Fills a drone's right wing between root rib and boom rib, and keeps the thin skin from buckling. Datum: leading edge and chord line.

- Ribs: faces 221.0 and 593.9 mm from the aircraft's centreline.
- Skins: 0.8 mm plastic, 350 chord. Inside they form a four-digit section, 35 thick, cambered 10.5 at 40%. At 4 g in hot sun the upper one bears about 12 MPa.
- Glass tape covers the inside of the leading edge for 10 mm.
- Spar: 25 mm tube, 100 behind the leading edge, 8 above the chord line. Both ribs are already bonded on it when this part is fitted from above.
- Leads: two bundles, 8.2 wide and up to 9.5 tall, from 64 and 136 behind the leading edge at the root to 77 and 123 at the boom; their middles lie 9 high at the root and lower at the boom. A third lead, 3 thick, runs at 150 and climbs to 19.
- As light as possible. 40 a year.

With ribs on both ends of the spar, the core can't be threaded on. Its spar groove, 25.3 mm wide, is therefore open below, and the core drops over the tube. I rout it from a slab of rigid foam on both sides and bond it to spar and skins.

It is 373 mm long and 317 along the chord. The front stops 10.5 mm behind the inside of the leading edge, clear of the tape. The rear ends at 95% of the chord, before the section gets too thin.

Only the upper skin needs close support, so pockets take foam out from below. There are twelve, each 180 mm long: four 32 mm wide ahead of the spar and eight 40 mm wide behind it. At least 3 mm of foam stays over them and 4 between them. I estimate that the skin on such a roof buckles at 18 MPa or more; a loaded sample should confirm it.

Three 10 mm grooves, also open below, take the leads.

CAD program (FreeCAD, mm):

```python
"""Right inner core."""

import math
import FreeCAD as App
import Part
from FreeCAD import Vector

BOND = 0.15  # glue line
LEAD_IN = 0.5
PLY = 3
TAPE_REACH = 10
ROOT_Y = 205
WING_Z, DIHEDRAL, INCIDENCE = 198, 1.2, 2.5
ROOT_CHORD = 350
ROOT_THICK, ROOT_CAMBER = 35, 10.5
WING_SKIN, LAND = 0.8, 4  # the skins are bonded on a land at the trailing edge
SPAR_X = -100
SPAR_Z = 8
SPAR_D = 25
ROOT_RIB = 16  # width
LEAD_X, LEAD_Z = -150, 19  # where the aileron lead crosses the boom
LEAD_WAY = 10
CORE_R = 4
CELL, CELL_WEB, CELL_ROOF, CELL_TAIL = (190, 48), 4, 3, 35  # the core's pockets: greatest size, foam between and over them, and behind the last one's rear web
FEEDS_X = (-64, -136)
CONNECTOR_Z = 9
BOOM_Y, BOOM_Z = 612, 205
BIG_TUBE = (30, 26)
SADDLE_PORT_X = 23
SADDLE_PORT_Z = 5
SIDES = (1, -1)
UPPER, LOWER = 1, -1
ROLL = App.Rotation(Vector(1, 0, 0), DIHEDRAL)
WING_PLANE = App.Placement(Vector(0, 0, WING_Z), ROLL)
WING = WING_PLANE * App.Placement(Vector(0, 0, 0), App.Rotation(Vector(0, 1, 0), -INCIDENCE))
SPAR = WING.multVec(Vector(SPAR_X, 0, SPAR_Z))
SADDLE = App.Placement(Vector(SPAR.x, BOOM_Y, BOOM_Z), ROLL)
BOOM_STATION = WING.inverse().multVec(SADDLE.Base).y


def chord_x(share):
    return -WING_SKIN - share * (ROOT_CHORD - WING_SKIN - LAND)


def mould_z(x, face):
    """The inside of a skin: a NACA four-digit section."""
    u = (chord_x(0) - x) / (chord_x(0) - chord_x(1))
    half = 5 * ROOT_THICK * (0.2969 * math.sqrt(u) - 0.126 * u - 0.3516 * u**2 + 0.2843 * u**3 - 0.1036 * u**4)
    return ROOT_CAMBER * (1 - ((u - 0.4) / (0.4 if u < 0.4 else 0.6)) ** 2) + face * half


def foil_curve(y, face, out, aft):
    """One face of a section from the nose to x = aft, standing off the mould by out."""
    def point(t):
        x = chord_x(0) + t * t * (aft - chord_x(0))
        return Vector(x, y, mould_z(x, face))

    points = [point(0) + Vector(out, 0, 0)]
    for k in range(1, 20):
        run = (point(k / 20) - point(k / 20 - 1e-4)).normalize()
        points.append(point(k / 20) + Vector(run.z, 0, -run.x) * (face * out))
    points.append(point(1) + Vector(0, 0, face * out))
    curve = Part.BSplineCurve()
    curve.interpolate(Points=points, Parameters=[float(k) for k in range(21)])
    return curve


def foil_wire(y, out, aft):
    """A whole section, cut square at x = aft."""
    upper, lower = (foil_curve(y, face, out, aft) for face in (UPPER, LOWER))
    edge = Part.LineSegment(upper.EndPoint, lower.EndPoint)
    return Part.Wire([upper.toShape(), edge.toShape(), lower.toShape()])


BOOM_SLOT = BIG_TUBE[0] / 2 + BOND
SADDLE_PORTS = [WING.inverse().multVec(SADDLE.multVec(Vector(way * SADDLE_PORT_X, 0, SADDLE_PORT_Z))) for way in (1, -1)]
RIB_TAIL = 0.95  # share of the chord at which a whole rib ends
CORE_TAIL = chord_x(RIB_TAIL)
CORE_FRONT = chord_x(0) - TAPE_REACH - LEAD_IN  # the seam tape lies in front of a core


def pocket(a, b, length, width):
    """A pocket along the line from a to b, open at the bottom."""
    box = Part.makeBox(length, width, ROOT_THICK, Vector(-length / 2, -width / 2, -ROOT_THICK))
    corners = [e for e in box.Edges if e.BoundBox.ZLength > ROOT_THICK / 2]
    shape = box.makeFillet(CORE_R, corners)
    shape.Placement = App.Placement((a + b) * 0.5, App.Rotation(Vector(1, 0, 0), b - a))
    return shape


def groove(start, end, top, width=LEAD_WAY):
    a, b = Vector(*start, top), Vector(*end, top)
    return pocket(a, b, (b - a).Length + width, width)


def cells(y0, y1, ahead, behind):
    """Pockets in rows, under a roof of foam. They fill the field between two stations and the lines x = ahead and x = behind."""
    along = math.ceil((y1 - y0 - CELL_WEB) / (CELL[0] + CELL_WEB))
    pitch, pockets = (y1 - y0 - CELL_WEB) / along, []
    field = ahead - behind - CELL_WEB
    count = math.ceil(field / (CELL[1] + CELL_WEB))
    width = field / count - CELL_WEB
    for k in range(along):
        for n in range(count):
            x = ahead - CELL_WEB / 2 - (n + 0.5) * field / count
            top = min(mould_z(x + side * width / 2, UPPER) for side in SIDES) - BOND - CELL_ROOF
            a = Vector(x, y0 + k * pitch + CELL_WEB, top)
            b = Vector(x, y0 + (k + 1) * pitch, top)
            pockets.append(pocket(a, b, pitch - CELL_WEB, width))
    return pockets


def main_cells(y0, y1):
    r = SPAR_D / 2 + BOND
    return [*cells(y0, y1, CORE_FRONT, SPAR_X + r), *cells(y0, y1, SPAR_X - r, CORE_TAIL + CELL_TAIL)]


RIB_GAP = PLY / 2 + BOND
INNER_RIB_Y = BOOM_STATION - (BOOM_SLOT + PLY / 2)
INNER_SPANS = (ROOT_Y + ROOT_RIB + BOND, INNER_RIB_Y - RIB_GAP)
INNER_POCKETS = [
    *(groove((x, INNER_SPANS[0]), (port.x, INNER_SPANS[1]), CONNECTOR_Z + 5) for x, port in zip(FEEDS_X, SADDLE_PORTS)),
    groove((LEAD_X, INNER_SPANS[0]), (LEAD_X, INNER_SPANS[1]), LEAD_Z + 2), *main_cells(*INNER_SPANS)]


def spar_groove():
    """Round over the spar and open at the bottom."""
    r = SPAR_D / 2 + BOND
    left, right = Vector(SPAR_X - r, 0, SPAR_Z), Vector(SPAR_X + r, 0, SPAR_Z)
    down = Vector(0, 0, -ROOT_THICK)
    arc = Part.Arc(left, Vector(SPAR_X, 0, SPAR_Z + r), right).toShape()
    sides = Part.makePolygon([right, right + down, left + down, left])
    return Part.Face(Part.Wire([arc, *sides.Edges])).extrude(Vector(0, BOOM_Y, 0))


def foam_core(spans, pockets):
    """Bonded to spar and skins. The wing's skin bears 12 MPa at 4 g in the sun, and on the roof of a pocket it buckles at 18 or more."""
    core = Part.makeLoft([foil_wire(y, -BOND, chord_x(RIB_TAIL + 0.02)) for y in spans], True, True)
    core = core.common(Part.makeBox(CORE_FRONT - CORE_TAIL, spans[1] - spans[0], 2 * ROOT_THICK, Vector(CORE_TAIL, spans[0], -ROOT_THICK)))
    core = core.cut(spar_groove())
    for shape in pockets:
        core = core.cut(shape)
    return core.removeSplitter()


part = foam_core(INNER_SPANS, INNER_POCKETS)

result = part.mirror(Vector(0, 0, 0), Vector(0, 1, 0))
Part.show(result)
```
